Joint 3 of a welding robot turns this link, and joint 4 turns the forearm in front of it. Measured from joint 3's level axis and the arm's middle plane, its reducer seats 40 mm to the right (113 mm pilot, sixteen M5 on a 123 circle) and its motor 8 mm to the left (70 mm spigot, four M5 on a 90 circle). Joint 4's axis points forward, 215 mm higher. Its reducer seats 296 mm ahead (118 mm pilot, six M5 on a 100 circle), and a 60 mm pulley on its shaft must come out forward with it. Joint 4's motor, its belt and a wire drive sit behind, under a plastic cap that comes off to the rear for service. Joint 3 gives up to 612 N m. It works among spatter, and 60 are made a year.

Two crossed axes, a hollow body and low weight call for a casting: A356, sand cast with one core, walls of 7 mm.

A ring 154 mm in diameter houses joint 3, with its reducer in a recess on the right and the motor on the left. From it a neck rises to a barrel for joint 4. The neck is a closed box with round corners, about 130 x 103 mm where a 44 mm hole lets the motor's lead out; there the nominal bending stress at 612 N m is 612,000 / 68,000 = 9 MPa. Local peaks are estimated at 30 MPa and still to be tested. The rear opening is raked, which leaves two cheeks that tie barrel to neck.

Joint 4's reducer bears on a 14 mm web with a 68 mm hole, so the pulley passes. Three bosses inside carry the motor's plate. Seats get 3 mm of stock, joint 4's 9 mm and the bosses' 2 mm, and are milled. The motor's pilot has a recess for an O-ring, and two threaded holes take the plugs of joint 3's grease room.

An M8 hole in the barrel's right side takes a lifting eye. The wall slopes about 10 degrees there, so by itself it would give the eye's collar no seat, and only 7 mm of thread. A boss 25 mm in diameter therefore runs through the wall. Its outer end is milled flat for the collar, with 16 mm of thread below. It stands out no further than the barrel's widest part, 85 mm from the middle plane.

CAD program (FreeCAD, mm):

```python
"""Elbow. The origin lies on joint 3's axis in the arm's middle plane; x points forward, y up and z to the right."""

import math
import FreeCAD as App
import Part
from FreeCAD import Vector

WAYS = {"+X": Vector(1, 0, 0), "-X": Vector(-1, 0, 0), "+Y": Vector(0, 1, 0), "-Y": Vector(0, -1, 0), "+Z": Vector(0, 0, 1), "-Z": Vector(0, 0, -1)}
PITCH = {3: 0.5, 4: 0.7, 5: 0.8, 6: 1, 8: 1.25, 10: 1.5, 12: 1.75, 16: 2}  # ISO metric coarse
TAP_DRILL = {3: 2.5, 4: 3.3, 5: 4.2, 6: 5, 8: 6.8, 10: 8.5, 12: 10.2, 16: 14}
CLEARANCE = {3: 3.4, 4: 4.5, 5: 5.5, 6: 6.6, 8: 9, 10: 11, 12: 13.5, 16: 17.5}  # ISO 273, medium


class Holes:
    """Equal round cuts from one side of a piece. Their mouths lie at level; spots are the two other coordinates."""

    def __init__(self, side, level, spots, d, depth, kind="through", sink=(0, 0), lead=0):
        self.side = side
        self.level = level
        self.spots = spots
        self.d = d
        self.depth = depth
        self.kind = kind  # through, reamed, reamed blind, tapped, tapped through, or a flat-bottomed seat
        self.sink = sink  # counterbore or spot face: diameter, depth
        self.lead = lead  # lead-in chamfer

    def mouths(self):
        k = "XYZ".index(self.side[1])
        return [Vector(*s[:k], self.level, *s[k:]) for s in self.spots]

    def places(self):
        turn = App.Rotation(Vector(0, 0, 1), WAYS[self.side])
        return [App.Placement(p, turn) for p in self.mouths()]

    @property
    def drilled(self):
        """A blind thread is drilled three pitches deeper."""
        return self.depth + (3 * PITCH[self.d] if self.kind == "tapped" else 0)


def ring(circle, count, start=0.0, at=(0, 0)):
    turns = [math.radians(start + k * 360 / count) for k in range(count)]
    return [(at[0] + circle / 2 * math.cos(t), at[1] + circle / 2 * math.sin(t)) for t in turns]


CENTRE = [(0, 0)]


class Servo:
    def __init__(self, flange, spigot, circle, screw, screws):
        self.flange = flange
        self.spigot = spigot
        self.circle = circle
        self.screw = screw
        self.screws = screws

    def holes(self):
        return Holes("-Z", -self.flange, ring(self.circle, self.screws, 45), CLEARANCE[self.screw], self.flange)


SERVO_80 = Servo(8, 70, 90, 5, 4)  # J3


def around(centres, spots):
    return [(x + a, y + b) for x, y in centres for a, b in spots]


ELBOW_UP = 215


class Cycloid:
    """A cycloidal reducer whose flange bears on the housing at z = 0, with its output toward +z."""

    def __init__(self, pilot, back, flange, flange_t, case_circle, case_screw, case_screws):
        self.pilot = pilot
        self.back = back
        self.flange = flange
        self.flange_t = flange_t
        self.case_circle = case_circle
        self.case_screw = case_screw
        self.case_screws = case_screws

    def case_holes(self):
        return Holes("+Z", self.flange_t, ring(self.case_circle, self.case_screws, 180 / self.case_screws), CLEARANCE[self.case_screw], self.flange_t)


J3_UNIT = Cycloid(113, 24, 133, 18, 123, 5, 16)
FACE_DEPTH = 1.15
FACE_W = 2.1
PLUG_THREAD = 6
STOCK = 3  # on the machined faces of castings


def zero_hole(side, level, spot, depth=5):
    """Each joint has one in both of its links. At the joint's zero they stand in one plane and take a two-pin gauge, by which the encoder is set."""
    return Holes(side, level, [spot], 4, depth, "reamed blind")


def sealed_pilot(name, side, level, spots, ring_d, d, depth, lead=0.5):
    """A pilot whose mouth is recessed for an O-ring."""
    return {f"{name} seal": Holes(side, level, spots, ring_d + 2 * FACE_W, FACE_DEPTH, "seat"),
            f"{name} pilot": Holes(side, level - FACE_DEPTH * int(side[0] + "1"), spots, d, depth - FACE_DEPTH, "seat", lead=lead)}


RING_LEFT = 36  # the mouth of J3's motor recess stands so far left of the arm's middle
J3_CASE = 40
J3_RING_D, J3_RING_RIGHT, J3_RECESS, J3_MOTOR_Z = 154, 70, 124, -8
J3_WEB = J3_CASE - J3_UNIT.back - 2 - J3_MOTOR_Z
NECK_ANGLE, HORN_ANGLE, ELBOW_WALL = 42, 139, 7
NECK_ROWS = [(20, -68, 66, -30, 62, 5, 0), (90, -66, 62, -38, 60, 5, 0), (160, -68, 64, -50, 56, 4.5, 0), (270, -70, 66, -54, 56, 4.5, 0)]
HORN_ROWS = [(45, -52, 48, -30, 22, 5, 0), (100, -36, 36, -29, 21, 5, 0), (160, -22, 22, -27, 19, 4, 0)]
HORN_POCKET, HORN_WEB = [(84, -27), (138, -8), (138, 8), (84, 27)], (-12, 6)
BARREL_ROWS = [(50, 120, 284, -64, 64, 3, 0), (92, 116, 300, -80, 80, 3.2, 0), (150, 114, 304, -84, 84, 3.2, 0), (212, 114, 303, -85, 85, 3.2, 0),
               (262, 120, 299, -83, 83, 2.9, 0), (305, 137, 291, -76, 76, 2.2, 0)]
CAP_SEAM = 212
CAP_FLOOR = 128
SEAM = 0.8
CAP_RAKE = (110, 200)  # the seam rises from this x to this y, so that two cheeks tie the barrel to the neck
NECK_CEILING, NECK_HATCH = 114, ((140, 22), 38)  # the neck is a closed box up to the barrel; J3's lead passes its ceiling
NECK_WINDOW = (130, 44)
BARREL_FRONT, BARREL_WEB, J4_CASE, BARREL_HOLE = 302, 282, 296, 68  # the J4 pulley passes the hole, so that the forearm comes off with its reducer
J4_AT = [(ELBOW_UP, 0)]
J4_CASE_D = 118
J4_THREADS = Holes("-X", J4_CASE, ring(100, 6), 5, 12, "tapped")
BULKHEAD_X = 204
BULKHEAD_T = 6.35
BULKHEAD_BOSS = 18
BULKHEAD_SCREWS = ring(150, 4, 225)[1:]
EYE_AT, EYE_SEAT, EYE_THREAD, EYE_BOSS = [(240, 248)], 85, 16, 25  # the boss gives a lifting eye's collar a flat seat on the sloping wall
ELBOW_CUTS = {
    "J3 recess": Holes("+Z", J3_RING_RIGHT, CENTRE, J3_UNIT.flange + 3, J3_RING_RIGHT - J3_CASE, "seat"),
    "J3 pilot": Holes("+Z", J3_CASE, CENTRE, J3_UNIT.pilot, J3_UNIT.back + 2, "seat", lead=0.8),
    "J3 threads": Holes("+Z", J3_CASE, J3_UNIT.case_holes().spots, 5, 14, "tapped"),
    "motor face": Holes("-Z", J3_MOTOR_Z - STOCK - 1, CENTRE, 110, STOCK + 1, "seat"),
    **sealed_pilot("motor", "-Z", J3_MOTOR_Z, CENTRE, SERVO_80.spigot, SERVO_80.spigot, J3_WEB, 0.3),
    "motor threads": Holes("-Z", J3_MOTOR_Z, SERVO_80.holes().spots, 5, 14, "tapped"),
    "J3 plugs": Holes("-Z", J3_MOTOR_Z, ring(96, 2, 90), PLUG_THREAD, J3_WEB, "tapped through"),
    "J4 face": Holes("+X", BARREL_FRONT + STOCK, J4_AT, 176, STOCK, "seat"),
    "J4 pilot": Holes("+X", BARREL_FRONT, J4_AT, J4_CASE_D, BARREL_FRONT - J4_CASE, "seat", lead=0.8),
    "J4 screws": Holes("-X", BARREL_WEB - 1, around(J4_AT, J4_THREADS.spots), CLEARANCE[5], J4_CASE - BARREL_WEB + 1, sink=(11, 2)),
    "bulkhead": Holes("-X", BULKHEAD_X + BULKHEAD_T - 2, around(J4_AT, BULKHEAD_SCREWS), 5, 14, "tapped", sink=(20, 2)),
    "eye": Holes("+Z", EYE_SEAT + 2, EYE_AT, 8, EYE_THREAD + 3, "tapped through", sink=(EYE_BOSS + 2, 2)),  # for a lifting eye; it runs 1 past the boss
    "J3 zero": zero_hole("-X", 1 - J3_RING_D / 2, (0, 56)),
    "J4 zero": zero_hole("+Y", 296, (290, 0), 8),
}


def spline(points, first, last):
    """A smooth cubic that passes the points at parameters 0, 1, 2 and so on; first and last are its derivatives at the ends."""
    n = len(points) - 1
    parts, shares = [first], [0.0]
    for k in range(1, n):
        share = 1 / (4 - shares[-1])
        parts.append(((points[k + 1] - points[k - 1]) * 3 - parts[-1]) * share)
        shares.append(share)
    slopes = [last]
    for part, share in zip(parts[::-1], shares[::-1]):
        slopes.append(part - slopes[-1] * share)
    slopes = slopes[::-1]
    poles = [points[0], points[0] + first * (1 / 3)]
    for k in range(1, n):
        poles.append(points[k] * 2 - points[k + 1] + (slopes[k] * 2 + slopes[k + 1]) * (1 / 3))
    poles += [points[n] - last * (1 / 3), points[n]]
    curve = Part.BSplineCurve()
    curve.buildFromPolesMultsKnots(poles, [4] + [1] * (n - 1) + [4], [float(k) for k in range(n + 1)], False, 3)
    return curve.toShape()


def section(x, y0, y1, z0, z1, n, mid, slope):
    """The outline across X at x: y0 to y1 wide at height mid, z0 to z1 high. n: 2 an ellipse, 3 full, 6 nearly square. Both halves lean in from mid by slope, the draft."""
    y, half, edges = (y0 + y1) / 2, (y1 - y0) / 2, []
    for high in (z1 - mid, z0 - mid):
        lean = min(slope * abs(high), 0.6 * half)
        fine = []
        for k in range(401):
            t = k * math.pi / 400
            rise = abs(math.sin(t)) ** (2 / n) if 0 < k < 400 else 0
            fine.append(Vector(x, y + (half - lean * rise) * math.copysign(abs(math.cos(t)) ** (2 / n), math.cos(t)), mid + high * rise))
        run = [0]
        for a, b in zip(fine, fine[1:]):
            run.append(run[-1] + (b - a).Length)
        points, i = [fine[0]], 0
        for k in range(1, 12):
            s = run[-1] * k / 12
            while run[i + 1] <= s:
                i += 1
            points.append(fine[i] + (fine[i + 1] - fine[i]) * ((s - run[i]) / (run[i + 1] - run[i])))
        points.append(fine[-1])
        ways = [Vector(0, -lean, way * high).normalize() * (run[-1] / 12) for way in (1, -1)]
        edges.append(spline(points, *ways))
    return Part.Wire(edges)


def rounded(s, depth):
    """Rows that close the far end s over depth, as a barrel about z (which narrows at its tip, for draft)."""
    x, y0, y1, z0, z1, n, mid = s
    y, out = (y0 + y1) / 2, []
    for f in (1, 0.99, 0.97, 0.93, 0.87, 0.8, 0.7, 0.6, 0.5, 0.4, 0.3, 0.2, 0.12):
        fz = 1 - (1 - f) ** 4 * 1.3
        out.append((x - depth * (1 - math.sqrt(1 - f * f)), y + (y0 - y) * f, y + (y1 - y) * f, mid + (z0 - mid) * fz, mid + (z1 - mid) * fz, n, mid))
    return out


def even(rows):
    """Rows at even steps, on curves that pass through the given ones and never overshoot them: a loft through uneven sections bulges."""
    steps = [math.hypot(b[0] - a[0], max(abs(v - u) for u, v in zip(a[1:5], b[1:5]))) for a, b in zip(rows, rows[1:])]
    rates = [[(v - u) / h for u, v in zip(a, b)] for a, b, h in zip(rows, rows[1:], steps)]
    slopes = [rates[0], *([2 * p * q / (p + q) if p * q > 0 else 0 for p, q in zip(a, b)] for a, b in zip(rates, rates[1:])), rates[-1]]
    out, count = [], min(max(round(sum(steps) / 15), 20), 40)
    for i in range(count):
        s, k = i * sum(steps) / (count - 1), 0
        while k < len(steps) - 1 and s > steps[k]:
            s, k = s - steps[k], k + 1
        t, h = s / steps[k], steps[k]
        out.append([(1 + 2 * t) * (1 - t) ** 2 * a + t * (1 - t) ** 2 * h * p + t * t * (3 - 2 * t) * b + t * t * (t - 1) * h * q
                    for a, b, p, q in zip(rows[k], rows[k + 1], slopes[k], slopes[k + 1])])
    return out


def laid(rows, wall, end, past):
    if wall:
        room = []
        for k, r in enumerate(rows):
            a, b = rows[max(k - 1, 0)], rows[min(k + 1, len(rows) - 1)]
            sides = [r[i] + wall * math.hypot(1, (b[i] - a[i]) / (b[0] - a[0])) * (1 if i % 2 else -1) for i in range(1, 5)]
            room.append((r[0], *sides, *r[5:]))
        first, last = room[0], room[-1]
        rows = [(first[0] - past, *first[1:]), *room[1:-1], (last[0] + past, *last[1:])]
    if end:
        rows = rows[:-1] + rounded(rows[-1], end)
    return even(rows)


def body(rows, wall=0.0, end=0.0, past=1.0, draft=1.5, at=App.Placement()):
    """A smooth solid along X through rows (x, y0, y1, z0, z1, n, mid).
    end: the depth over which the far end is closed round, inside the last x; 0 cuts it square.
    With wall: the room inside, which runs past the open ends. at: where X, Y and Z lie."""
    rows = laid(rows, wall, end, past)
    near = [(rows[max(k - 1, 0)], rows[min(k + 1, len(rows) - 1)]) for k in range(len(rows))]
    steep = [min(math.hypot(1, max(abs(b[1] - a[1]), abs(b[2] - a[2])) / (b[0] - a[0])), 4) for a, b in near]
    wires = [section(*r, math.tan(math.radians(draft)) * s) for r, s in zip(rows, steep)]
    return Part.makeLoft(wires, True, False, False, 8).transformed(at.toMatrix())


def prism(outline, z0, z1, plane=App.Placement()):
    """An outline, given as corners, extruded from z0 to z1."""
    points = [Vector(x, y, z0) for x, y in outline]
    face = Part.Face(Part.makePolygon(points + points[:1]))
    return face.extrude(Vector(0, 0, z1 - z0)).transformed(plane.toMatrix())


def round_cornered(outline, z, corner, inset):
    """A convex outline at z with round corners, then drawn in by inset."""
    points, arcs = [Vector(x, y, z) for x, y in outline], []
    for k, p in enumerate(points):
        a = (points[k - 1] - p).normalize()
        b = (points[(k + 1) % len(points)] - p).normalize()
        half, inward = a.getAngle(b) / 2, (a + b).normalize()
        centre = p + inward * (corner / math.sin(half))
        reach = corner / math.tan(half)
        arc = [p + a * reach, centre - inward * corner, p + b * reach]
        arcs.append([centre + (q - centre) * ((corner - inset) / corner) for q in arc])
    edges = []
    for arc, following in zip(arcs, arcs[1:] + arcs[:1]):
        edges.append(Part.Arc(*arc).toShape())
        edges.append(Part.LineSegment(arc[2], following[0]).toShape())
    return Part.Wire(edges)


def tapered(outline, z0, z1, taper, corner, plane):
    """A prism with round corners; taper narrows it on the way from z0 to z1."""
    inset = abs(z1 - z0) * math.tan(math.radians(taper))
    wires = [round_cornered(outline, z0, corner, 0), round_cornered(outline, z1, corner, inset)]
    return Part.makeLoft(wires, True, True).transformed(plane.toMatrix())


def block(x0, x1, y0, y1, z0, z1):
    return Part.makeBox(x1 - x0, y1 - y0, z1 - z0, Vector(x0, y0, z0))


def rounds(d, z0, z1, spots=CENTRE, plane=App.Placement()):
    return [Part.makeCylinder(d / 2, abs(z1 - z0), Vector(x, y, min(z0, z1))).transformed(plane.toMatrix()) for x, y in spots]


def turned(profile):
    """A profile of (diameter, z) revolved about z."""
    points = [Vector(d / 2, 0, z) for d, z in profile]
    return Part.Face(Part.makePolygon(points + points[:1])).revolve(Vector(0, 0, 0), Vector(0, 0, 1), 360)


def drill(shape, *groups):
    cutters = []
    for h in groups:
        (wide, sunk), profile = h.sink, [(0, 0)]
        if wide:
            profile += [(wide, 0), (wide, -sunk), (h.d, -sunk)]
        elif h.lead:
            profile += [(h.d + 2 * h.lead, 0), (h.d, -h.lead)]
        else:
            profile += [(h.d, 0)]
        profile += [(h.d, -h.depth)]
        if h.kind == "tapped":
            profile += [(TAP_DRILL[h.d], -h.depth), (TAP_DRILL[h.d], -h.drilled)]
        profile += [(0, -h.drilled)]
        cutter = turned(profile)
        cutters += [cutter.transformed(place.toMatrix()) for place in h.places()]
    return shape.cut(cutters)


ALONG_Y = App.Placement(Vector(0, 0, 0), App.Rotation(Vector(0, 0, 1), Vector(1, 0, 0), Vector(0, 1, 0)))  # local x, y, z are z, x, y
DRAFT = 1.5


def drafted(d, rise):
    """A cast diameter after a rise along its draft."""
    return d - 2 * rise * math.tan(math.radians(DRAFT))


def joint_ring(d, right):
    """The outside of the J3 housing, parted at z = 0."""
    left_d, right_d = drafted(d, RING_LEFT), drafted(d, right)
    return [(0, -RING_LEFT), (left_d - 6, -RING_LEFT), (left_d, 3 - RING_LEFT), (d, 0), (right_d, right - 2), (right_d - 4, right), (0, right)]


def joint_hollow(c, s, recess, motor, case, right):
    """Its cast hollow: the motor's recess on the left, the reducer's on the right, with stock on the seats."""
    hole, floor, pilot, flange = s.spigot - 2 * STOCK, case - c.back - 2 + STOCK, c.pilot - 2 * STOCK, c.flange - 1
    return [(0, -RING_LEFT - 20), (recess + 1, -RING_LEFT - 20), (recess - 2, motor - STOCK - 3), (recess - 8, motor - STOCK), (hole, motor - STOCK), (hole - 1, 0), (hole, floor),
            (pilot - 2, floor), (pilot, case + STOCK), (flange - 2, case + STOCK), (flange, right + 20), (0, right + 20)]


NECK = App.Placement(Vector(0, 0, 0), App.Rotation(Vector(0, 0, 1), NECK_ANGLE))
HORN = App.Placement(Vector(0, 0, 0), App.Rotation(Vector(0, 0, 1), HORN_ANGLE))
J4_PLANE = App.Placement(Vector(0, ELBOW_UP, 0), App.Rotation(Vector(0, 1, 0), Vector(0, 0, 1), Vector(1, 0, 0)))
NECK_WALL = NECK * ALONG_Y  # its y runs along the neck


def cap_seat(out, back=-50, top=400):
    """What the cap takes of the barrel, seen from the side and grown by out."""
    x, y = CAP_RAKE
    return [(back, CAP_FLOOR - out), (x + out / 2, CAP_FLOOR - out), (CAP_SEAM - SEAM + out, y - out / 2), (CAP_SEAM - SEAM + out, top), (back, top)]


def elbow_outside():
    part = body(BARREL_ROWS[1:]).fuse(body(NECK_ROWS, at=NECK))
    part = part.cut(prism(cap_seat(SEAM), -100, 100))
    part = part.fuse(body(HORN_ROWS, end=16, at=HORN))
    part = part.fuse(turned(joint_ring(J3_RING_D, J3_RING_RIGHT)))
    part = part.cut(turned(joint_hollow(J3_UNIT, SERVO_80, J3_RECESS, J3_MOTOR_Z, J3_CASE, J3_RING_RIGHT)))
    for floor, out in zip(HORN_WEB, (-35, 28)):
        part = part.cut(tapered(HORN_POCKET, out, floor, taper=3, corner=5, plane=HORN))
    return part


def bulkhead_bosses():
    return rounds(BULKHEAD_BOSS, BULKHEAD_X + BULKHEAD_T - 2, BARREL_WEB + 2, BULKHEAD_SCREWS, J4_PLANE)


def elbow_core():
    """The rooms of barrel and neck, with the way for J3's lead and the hole for the J4 shaft."""
    neck = body(NECK_ROWS, ELBOW_WALL, at=NECK)
    neck = neck.common(prism([(J3_RING_D / 2 + 2, -100), (250, -100), (250, 100), (J3_RING_D / 2 + 2, 100)], -100, 100, NECK))
    neck = neck.common(block(-100, 300, -100, NECK_CEILING, -100, 100))
    (x, z), hatch = NECK_HATCH
    barrel = body(BARREL_ROWS[1:], ELBOW_WALL)
    barrel = barrel.common(block(CAP_RAKE[0] - 10, BARREL_WEB, 0, 400, -100, 100))
    ways = rounds(hatch, NECK_CEILING - 6, CAP_FLOOR + 12, [(z, x)], ALONG_Y)
    ways += rounds(NECK_WINDOW[1], -105, -30, [(0, NECK_WINDOW[0])], NECK_WALL)
    ways += rounds(BARREL_HOLE, BARREL_WEB - 5, BARREL_FRONT + 35, plane=J4_PLANE)
    return barrel.fuse([neck] + ways)


part = elbow_outside().cut(elbow_core())
bosses = bulkhead_bosses()
bosses += rounds(EYE_BOSS, EYE_SEAT - EYE_THREAD, EYE_SEAT + 2, EYE_AT)  # through the wall, with 2 of stock on its seat
part = part.fuse(bosses)
part = drill(part, *ELBOW_CUTS.values())

result = part.removeSplitter()
Part.show(result)
```
